A 0.5 kg servo motor in a robot arm drives a toothed wheel by a belt that pulls up to 102 N, and this part holds the motor, shaft down, and lets a fitter set the belt's tension with a spring balance. From the motor's axis, with x pointing away from the wheel, three posts with M4 threads stand at (−5.3, 25), (26.2, 22) and (26.2, −8.5) mm, all with tops at z 0; the motor's face is to be at z 5, with a 30 mm pilot, a 5 mm flange and two M4 screws at (16.3, −16.3) and (−16.3, 16.3). The wheel's axis is at (−37.3, 3): its 49 mm rim turns just under the part, at z −1, and its 20 mm hub rises past it. The motor must shift at least 1.5 mm each way along x. Yearly need: 4,000.

The motor's face has to lie 5 mm above the posts, so a flat 5 mm plate does the whole job. I have it laser cut from S235, tapped in a jig and zinc plated.

The wheel's rim, 1 mm below, rules out a nut or a long screw at one of the motor's holes. Both are therefore tapped through the plate. An M4x10 passes the 5 mm flange, fills all 5 mm of thread and ends flush.

Three slots, 7.5 by 4.5 mm, lie along x and give an M4 screw 1.75 mm each way. A 4 mm eye at the end away from the wheel takes the spring balance, which pulls in the direction that tightens the belt.

The pilot hole is 30.2 mm, since the slots and not the hole decide where the motor ends up. On the wheel's side the plate stops 23.5 mm from the motor's axis, which leaves 3.8 mm to the hub at the nominal setting.

The part in build123d (millimetres):

```python
"""Motor plate. Slides on its slots to tension the belt from its motor to the toothed wheel."""

import math
from typing import NamedTuple
from build123d import *

UP = (0, 0, 1)
DOWN = (0, 0, -1)
CUT = Mode.SUBTRACT
PITCH = {3: 0.5, 4: 0.7, 8: 1.25}  # ISO coarse threads
REAM_STOCK = 0.2


class Holes(NamedTuple):
    """A set of like holes. kind: drill (through), blind, ream, dowel (reamed, blind), tap (blind, depth is the thread's) or tap through. sink: a counterbore's diameter and depth. edge: the chamfer at the mouth."""
    name: str
    at: list
    d: float
    depth: float
    way: tuple = DOWN
    kind: str = "drill"
    sink: tuple = (0, 0)
    edge: float = 0


def polar(r, degrees):
    return r * math.cos(math.radians(degrees)), r * math.sin(math.radians(degrees))


def bolt_circle(pcd, count, start=0):
    return [polar(pcd / 2, start + 360 * k / count) for k in range(count)]


def level(points, z, shift=(0, 0)):
    return [(x + shift[0], y + shift[1], z) for x, y in points]


LINK_2 = 175


class Motor(NamedTuple):
    side: float
    flange: float
    length: float
    encoder: float
    pilot: float
    pilot_h: float
    shaft: float
    shaft_l: float
    flat: float  # from the axis
    pcd: float
    screws: int


MOTOR_100 = Motor(40, 5, 62, 22, 30, 2.5, 8, 25, 3.5, 46, 2)


def motor_points(m):
    return bolt_circle(m.pcd, m.screws, 45)


BELT_PITCH = 3
SPLINE_TEETH, PINION_TEETH, ROLL_BELT_TEETH = 62, 17, 96
WHEEL_TEETH, FIRST_BELT_TEETH = 52, 62
ROLL_MOTOR_Y = 25
IDLER_ANGLE = 20


def pitch_r(teeth):
    return teeth * BELT_PITCH / (2 * math.pi)


def centres(large, small, belt):
    """The distance between two pulleys on which that belt is taut."""
    step, c = pitch_r(large) - pitch_r(small), belt * BELT_PITCH / 2
    for _ in range(40):
        a = math.asin(step / c)
        c = (BELT_PITCH * (belt - (large + small) / 2) - 2 * a * step) / (2 * math.cos(a))
    return c


ROLL_C = centres(SPLINE_TEETH, PINION_TEETH, ROLL_BELT_TEETH)
FIRST_C = centres(WHEEL_TEETH, PINION_TEETH, FIRST_BELT_TEETH)
IDLER = (polar(ROLL_C, IDLER_ANGLE)[0] - LINK_2, polar(ROLL_C, IDLER_ANGLE)[1])
FIRST_ANGLE = math.degrees(math.asin((ROLL_MOTOR_Y - IDLER[1]) / FIRST_C))
ROLL_MOTOR = (IDLER[0] + polar(FIRST_C, FIRST_ANGLE)[0], ROLL_MOTOR_Y)
PULL_EYE_D = 4  # for the spring balance by which a belt is tensioned
SLOT_W, SLOT_L = 4.5, 7.5
MOTOR_POSTS = [(-66, 50), (-34.5, 47), (-34.5, 16.5)]
MOTOR_PLATE_T, MOTOR_PLATE, MOTOR_EYE = 5, [(-23.5, -23), (35, -23), (35, 27.5), (-12, 31.5), (-23.5, 20)], (28, 5)
MOTOR_PLATE_PILOT = MOTOR_100.pilot + 0.2
MOTOR_SLOTS = [(x - ROLL_MOTOR[0], y - ROLL_MOTOR[1]) for x, y in MOTOR_POSTS]
MOTOR_PLATE_TAPS = Holes("MOTOR SCREWS", level([(x, -y) for x, y in motor_points(MOTOR_100)], MOTOR_PLATE_T), 4, MOTOR_PLATE_T, DOWN, "tap through")


def tap_drill(holes):
    """Diameter and depth of the hole under a blind thread."""
    return holes.d - PITCH[holes.d], holes.depth + 3 * PITCH[holes.d]


def mouth_d(holes):
    """Across the chamfer at a hole's mouth."""
    return max(holes.d, holes.sink[0]) + 2 * holes.edge


def drill(*sets):
    sinks = [(holes, *holes.sink) for holes in sets if holes.sink[0]] + [(holes, *tap_drill(holes)) for holes in sets if holes.kind == "tap"]
    sinks += [(holes, round(holes.d - REAM_STOCK, 1), holes.depth + 1) for holes in sets if holes.kind == "dowel"]
    for steps in ([(holes, holes.d, holes.depth) for holes in sets], sinks):
        if steps:
            add([Solid.make_cylinder(d / 2, depth, Plane(p, z_dir=holes.way)) for holes, d, depth in steps for p in holes.at], mode=CUT)
    chamfers = [Solid.make_cone(mouth_d(holes) / 2, 0, mouth_d(holes) / 2, Plane(p, z_dir=holes.way)) for holes in sets if holes.edge for p in holes.at]
    if chamfers:
        add(chamfers, mode=CUT)


def round_holes(*sets):
    for d, points in sets:
        with Locations(*points):
            Circle(d / 2, mode=CUT)


def slotted_plate(outline, eye, slots, pilot=0):
    with BuildSketch() as blank:
        Polygon(*outline, align=None)
        fillet(blank.vertices(), 4)
        round_holes((PULL_EYE_D, [eye]))
        if pilot:
            Circle(pilot / 2, mode=CUT)
        with Locations(*slots):
            SlotOverall(SLOT_L, SLOT_W, mode=CUT)
    return blank.sketch.face()


def motor_plate_blank():
    return slotted_plate(MOTOR_PLATE, MOTOR_EYE, MOTOR_SLOTS, MOTOR_PLATE_PILOT)


with BuildPart() as plate:
    extrude(motor_plate_blank(), MOTOR_PLATE_T, dir=UP)
    drill(MOTOR_PLATE_TAPS)

result = plate.part
```
